The weight of a prosthetic forearm is balanced by a spiral spring that pulls a belt. This part houses the spring and winds the belt. Its axis is Z, with z 0 at the middle of the frame; sizes in mm.
- Spring: 1.4 N m, up to 31.4 across, z −13.1 to 2.9. Its outer end is a hook 0.8 thick that reaches 18.3 from the axis, between z −2.6 and 2.9.
- Belt: 7 wide, 1 thick, centred on z −10.5, with a 3 mm eye at its end. Pull at most 80 N.
- Bearing: a fixed bronze journal, 8.92 across, ending at z −13.3.
- Lid: a plastic disc, 32 across and 1.5 thick, presses into the end toward +Z. Its 6.1 bore runs on the spring's arbor, 6 across, and keeps the drum from tilting on the short journal.
- Room: z −15 to 5.3, and 22 from the axis, narrowing from the belt's middle to 20 at z −15.
- Slow part-turns, dry, for years. 40 a year.

This is a cup, so it is turned, in 7075-T6 to keep the forearm light. The lid sets the bore at 32 mm, which also clears the spring. An outside diameter of 37 mm puts the belt's middle at 19 mm, so 1.4 N m pulls it with 74 N, inside the limit. It also leaves a 2.5 mm wall, just enough to tap M2.5 for the belt's screw.

The spring's hook goes into a milled slot, 1.7 mm wide and 7.5 mm deep from the open end. The slot stops at z −2.8, well clear of the belt, which lies between −14 and −7.

The floor is 1.5 mm thick, and its 9 mm bore runs on the bronze journal. Bare aluminium would gall there, so the drum is hard anodised. It spans z −14.8 to 4.7.

CAD program (build123d, mm):

```python
"""Spring drum."""

from math import asin, atan2, copysign, cos, degrees, dist, radians, sin
from build123d import *

def polar(r, angle, about=(0, 0)):
    return (about[0] + r * cos(radians(angle)), about[1] + r * sin(radians(angle)))


XY = Plane.XY
XZ = Plane.XZ
CUT = Mode.SUBTRACT
BAND_ANCHOR = 6
CAM_AT = (84, -3.5)
DRUM_AT = (132, 4)
DRUM_D = 37
DRUM_BORE = 32
SPRING_CAM = (*polar(8, 146), 12)
BAND_T = 1
BELT_Z = -10.5
DRUM_Z = (-14.8, 4.7)
ARBOR_BUSH_D = 9


def heading(a, b):
    return degrees(atan2(b[1] - a[1], b[0] - a[0]))


def tangents(circles):
    """The straight runs of a line led round circles (u, v, r); it turns left round a positive radius."""
    runs = []
    for a, b in zip(circles, circles[1:]):
        out = heading(a, b) - degrees(asin((b[2] - a[2]) / dist(a[:2], b[:2]))) - 90
        runs.append((polar(a[2], out, a), polar(b[2], out, b)))
    return runs


def cornered(*points):
    """A polygon sketch through (u, v), with a radius where a third number gives one."""
    with BuildSketch() as sketch:
        with BuildLine():
            Polyline([p[:2] for p in points], close=True)
        make_face()
        for u, v, radius in (p for p in points if len(p) == 3):
            fillet(sketch.vertices().sort_by_distance((u, v, 0))[0], radius)
    return sketch.sketch


def prism(sketch, plane, start, end, mode=Mode.ADD):
    return extrude(plane.offset(start) * sketch, end - start, dir=plane.z_dir, mode=mode)


def block(x0, x1, y0, y1, z0, z1, radius=0, mode=Mode.ADD, plane=XY):
    corner = (radius,) if radius else ()
    return prism(cornered(*((x, y, *corner) for x, y in ((x0, y0), (x1, y0), (x1, y1), (x0, y1)))), plane, z0, z1, mode)


def rods(plane, spots, d, start, end, mode=Mode.ADD):
    with Locations(*(plane.location * Pos(u, v, (start + end) / 2) for u, v in spots)):
        Cylinder(d / 2, abs(end - start), mode=mode)


def holes(plane, spots, d, start=-60, end=60):
    rods(plane, spots, d, start, end, CUT)


def turned(profile, plane=XY, mode=Mode.ADD):
    """Revolves (radius, height) about the plane's normal."""
    return revolve(plane.location * (XZ * cornered(*profile)), Axis(plane.origin, plane.z_dir), mode=mode)


def strap_stations(path):
    """For each straight run of a strap: its start along the flat, its ends, and the turn and circle that follow it."""
    runs, s, stations = tangents(path), 0, []
    for k, (a, b) in enumerate(runs):
        circle = path[k + 1]
        side = copysign(1, circle[2])
        turn = side * (side * (heading(*runs[k + 1]) - heading(a, b)) % 360) if circle[2] else 0
        stations.append((s, a, b, turn, circle))
        s += dist(a, b) + radians(turn) * circle[2]
    return stations, s


def strap_spot(path, s, v=0):
    """The place midway through a strap's thickness that lies s along its flat; Z points outward."""
    start, a, b, turn, circle = [station for station in strap_stations(path)[0] if station[0] <= s][-1]
    past = s - start - dist(a, b)
    lean = heading(a, b) + (degrees(past / circle[2]) if past > 0 else 0)
    point = polar(circle[2], lean - 90, circle) if past > 0 else polar(s - start, lean, a)
    side = copysign(1, circle[2] or path[-2][2])
    return Location(Plane((*point, v), x_dir=(0, 0, 1), z_dir=(*polar(1, lean - 90 * side), 0)))


def on_cam(cam):
    return (CAM_AT[0] + cam[0], CAM_AT[1] + cam[1], -cam[2] - BAND_T / 2)


def run_out(circle, angle, length):
    """The end of a band that leaves a circle where that angle points."""
    return (*polar(length, angle + copysign(90, circle[2]), polar(abs(circle[2]), angle, circle)), 0)


DRUM_CIRCLE = (*DRUM_AT, DRUM_D / 2 + BAND_T / 2)
BELT_PATH = [run_out(on_cam(SPRING_CAM), 288, -1), on_cam(SPRING_CAM), DRUM_CIRCLE, run_out(DRUM_CIRCLE, 55, 1)]


def band_anchors(path):
    return [strap_spot(path, s) * Pos(0, 0, BAND_T / 2) for s in (BAND_ANCHOR, strap_stations(path)[1] - BAND_ANCHOR)]


BELT_ENDS = [Pos(0, 0, BELT_Z) * end for end in band_anchors(BELT_PATH)]

r, (low, high) = DRUM_D / 2, DRUM_Z
with BuildPart() as drum:
    turned([(ARBOR_BUSH_D / 2, low), (r - 0.3, low), (r, low + 0.3), (r, high - 0.3), (r - 0.3, high), (DRUM_BORE / 2, high), (DRUM_BORE / 2, low + 1.5), (ARBOR_BUSH_D / 2, low + 1.5)])
    block(r - 5, r + 3, -0.85, 0.85, high - 7.5, high, mode=CUT, plane=Plane(Rot(0, 0, 90)))
    holes(Plane(Pos(*DRUM_AT).inverse() * BELT_ENDS[1]), [(0, 0)], 2.5, -5, 0)

result = drum.part
```
